- Keeps a drone's opened arm from dropping. The user draws it back by hand to fold the arm.
- It lies across the hinge. Datum is its middle.
- Two cheeks, 5 mm thick and 20 mm apart, guide it in slots 4.2 mm high, over a stroke of 6.5 mm.
- The arm's heel presses up on it at two lands, 3.45 mm wide, centred 7.2 mm either side of the middle.
- A spring pin pushes it from behind at the middle, square to its length. The pin's spigot is 2.52 mm thick and must stay put.
- A knob at each end runs 0.2 mm clear of the cheek and takes 2 mm of the bar in a 4.1 mm recess. An M2.5 screw holds it and reaches 6 mm into the bar.
- Load: about 250 N from the arm and its motor in a hard landing.
- It slides under load, outdoors, with grease.
- 1,800 a year.

The heel pushes up between the two cheeks, so the bar bends. With 125 N at each land and 5.3 mm to the middle of the cheek, the moment is about 660 N mm. The spring pin's hole weakens the very middle, where this gives about 160 MPa. Quenched and tempered 42CrMo4 carries that easily, and its hard surface suits the sliding. Brass plating keeps rust off only while it is whole, as brass is nobler than steel. Where the sliding wears it through, the grease must do so, and has to be renewed.

The bar is 4 mm thick, which leaves 0.2 mm of play in the slots. Its length is 34.4 mm: 30 mm over the cheeks, plus 0.2 mm of clearance and 2 mm of knob recess at each end.

It is turned from bright bar and tapped M2.5 at both ends for the knob screws. The cross hole is reamed to 2.5 mm in a jig, so the spigot is a 0.02 mm press fit. Small end chamfers help the knobs on.

The model, in CadQuery:

```python
"""Lock bar."""

import cadquery as cq

M25 = 2.5
M25_CORE = 2.05
TAP_DEPTH, DRILL_DEPTH = 7, 8  # blind tapped holes
CHEEK_T = 5
CHEEK_GAP = 20
LOCK_D = 4
GUIDE_SPIGOT_D = 2.5
KNOB_SPIGOT = 2
KNOB_PLAY = 0.2
CHEEK_OUT = CHEEK_GAP / 2 + CHEEK_T
LOCK_BAR_L = 2 * (CHEEK_OUT + KNOB_PLAY + KNOB_SPIGOT)

bar = (
    cq.Workplane("XY")
    .cylinder(LOCK_BAR_L, LOCK_D / 2)
    .edges("%CIRCLE")
    .chamfer(0.2)
)
for end in (">Z", "<Z"):
    bar = bar.faces(end).workplane().cboreHole(M25_CORE, M25, TAP_DEPTH, DRILL_DEPTH)

cross_hole = cq.Workplane("YZ").circle(GUIDE_SPIGOT_D / 2).extrude(LOCK_D, both=True)

result = bar.cut(cross_hole)
```
